A snail-shaped toy robot needs a long, drooping nose that a child can slide on and off. Datum: the middle of its rear lower edge, on the robot's flat deck; x sideways, y back, z up, in mm.
- A fixed peg points forward from y 0 at z 7.5. It is 3 high, with a head 4.14 across and a neck of 2.9. The nose slides on along x and holds by friction.
- It must also accept such a peg, or a 4 mm rod, from below, for other builds.
- The deck ends at y -20. The nose reaches past it, but not beyond y -30.4, where a bumper must strike first.
- Eye discs 32.4 across stand at x ±22.5, z 22.5, from y -18 to -5. Each is carried by a 15 mm cube on the deck, from x ±15 to ±30 and y -5 to 10. Cubes and eyes slide on from the sides after the nose, and come off by hand.
- The block behind it is 15 wide and 15 high.
- Loads are only a child's handling.
- 15,000 yearly.

Both pegs enter along x, so I make the whole nose one section in y and z and draw the mould sideways. The grooves then come out with the core and need no slides.

It is 15 mm wide and high, to match the block behind it, and passes between the eye discs, below the height where they come closest. It reaches y -29.9, half a millimetre short of the bumper's limit. Sideways the eyes stand in its path: it must move 7.5 + 2.07 = 9.6 mm to leave its peg, but meets a disc within 3 mm and the cube at 7.5 mm. So the nose goes on before the eyes, and to take it off a child first slides one eye off the deck with its cube. ABS gives a clean coloured surface and enough spring for the peg.

Only the rear 7.5 mm is a solid foot, with the flat groove in its back and a full round one underneath for a rod. From there a skin about 1.7 mm thick sweeps forward and turns down to deck level at the tip. It looks like a full nose from the front and above, while the hollow below saves material and avoids sink marks. A cored hole lightens the thick corner above the foot. Each groove is parallel where the peg sits and opens slightly toward both sides.

The part in FreeCAD (millimetres):

```python
"""Nose."""

import FreeCAD as App
import Part
from FreeCAD import Vector
import math

DRAFT = 0.5
GRID = 15
HALF = GRID / 2
GROOVE_D = 4.1  # takes the system's 4 mm axle
GROOVE_SLOT = 3
GROOVE_CENTRE = 2.35
FLAT_GROOVE = 3.15
PEG_D = GROOVE_D + 0.04
BLOCK_R = 0.4
NOSE_FOOT = 7.5
NOSE_TIP = 29.9
NOSE_T = 1.7
NOSE_BEND = 4.5


def outline(points, z, radii=None, inset=0):
    """A counterclockwise polygon at height z, moved inward by inset; radii rounds the corners of these numbers."""
    radii = radii or {}
    corners = []
    for k, point in enumerate(points):
        p = Vector(*point, z)
        a = (p - Vector(*points[k - 1], z)).normalize()
        b = (Vector(*points[(k + 1) % len(points)], z) - p).normalize()
        na, nb = Vector(-a.y, a.x, 0), Vector(-b.y, b.x, 0)
        p = p + (na + nb) * (inset / (1 + na.dot(nb)))
        if k in radii:
            # an inset makes outer corners tighter and inner corners wider
            radius = radii[k] - math.copysign(1, a.cross(b).z) * inset
            half_turn = a.getAngle(b) / 2
            t = radius * math.tan(half_turn)
            middle = p + (b - a).normalize() * (radius / math.cos(half_turn) - radius)
            corners.append((p - a * t, middle, p + b * t))
        else:
            corners.append((p, None, p))
    edges = []
    for k, (start, middle, end) in enumerate(corners):
        if middle is not None:
            edges.append(Part.Arc(start, middle, end).toShape())
        edges.append(Part.LineSegment(end, corners[(k + 1) % len(corners)][0]).toShape())
    return Part.Wire(edges)


def prism(points, start, end, taper=DRAFT, radii=None):
    """The outline along z from start to end; it narrows toward end by the draft, and has its size at start."""
    inset = (end - start) * math.tan(math.radians(taper))
    return Part.makeLoft([outline(points, start, radii), outline(points, end, radii, inset)], True, True)


def sideways(shape, origin, out):
    """Turns a shape drawn along z to run along x, with its own x toward out."""
    x = Vector(1, 0, 0)
    turn = App.Rotation(out, x.cross(out), x, "ZXY")
    return shape.transformed(App.Placement(origin, turn).toMatrix())


def groove(start, end, taper, flat=False):
    """The system's groove along z, below a face at x = 0."""
    r, length = GROOVE_D / 2, end - start
    base = Vector(-GROOVE_CENTRE, 0, start)
    if taper:
        bore = Part.makeCone(r, r - length * math.tan(math.radians(taper)), length, base)
    else:
        bore = Part.makeCylinder(r, length, base)
    if flat:
        bore = bore.common(prism([(-FLAT_GROOVE, -HALF), (FLAT_GROOVE, -HALF), (FLAT_GROOVE, HALF), (-FLAT_GROOVE, HALF)], start, end, taper))
    w = GROOVE_SLOT / 2
    slot = prism([(-2, -w), (1, -w), (1, w), (-2, w)], start, end, taper)
    return bore.fuse(slot)


def through_groove(middle, out, flat):
    """A groove along x through a block: parallel where the peg sits, drafted toward both ends."""
    seat = PEG_D / 2 + 0.2
    mouth = groove(seat, HALF + 1, -DRAFT, flat)
    parts = [groove(-seat, seat, 0, flat), mouth, mouth.mirror(Vector(0, 0, 0), Vector(0, 0, 1))]
    return [sideways(part, middle, out) for part in parts]


def make_nose():
    """Drawn in y and z from its rear lower edge."""
    tip, foot = -NOSE_TIP, -NOSE_FOOT
    side = [(tip, 0), (tip + NOSE_T, 0), (tip + NOSE_T, 6.95), (foot - 2, 10.1), (-4.6, 9.2), (-4.6, 6), (foot, 6), (foot, 0), (0, 0), (0, GRID), (-3.8, GRID), (-9.9, 11.8), (tip, 8.4)]
    window = [(-7.4, 11.3), (-1.3, 10.9), (-1.3, 13.7), (-3.5, 13.7)]
    half = prism(side, 0, HALF, radii={2: NOSE_BEND - NOSE_T, 3: 3, 11: 3, 12: NOSE_BEND})
    half = half.cut(prism(window, 0, HALF, -DRAFT, {0: 0.4}))
    face = max(half.Faces, key=lambda f: f.CenterOfMass.z)
    half = half.makeFillet(BLOCK_R, face.OuterWire.Edges)
    nose = half.fuse(half.mirror(Vector(0, 0, 0), Vector(0, 0, 1))).removeSplitter()
    nose = sideways(nose, Vector(0, 0, 0), Vector(0, 1, 0))
    grooves = through_groove(Vector(0, foot / 2, 0), Vector(0, 0, -1), flat=False) + through_groove(Vector(0, 0, HALF), Vector(0, 1, 0), flat=True)
    return nose.cut(grooves).removeSplitter()


result = make_nose()
Part.show(result)
```
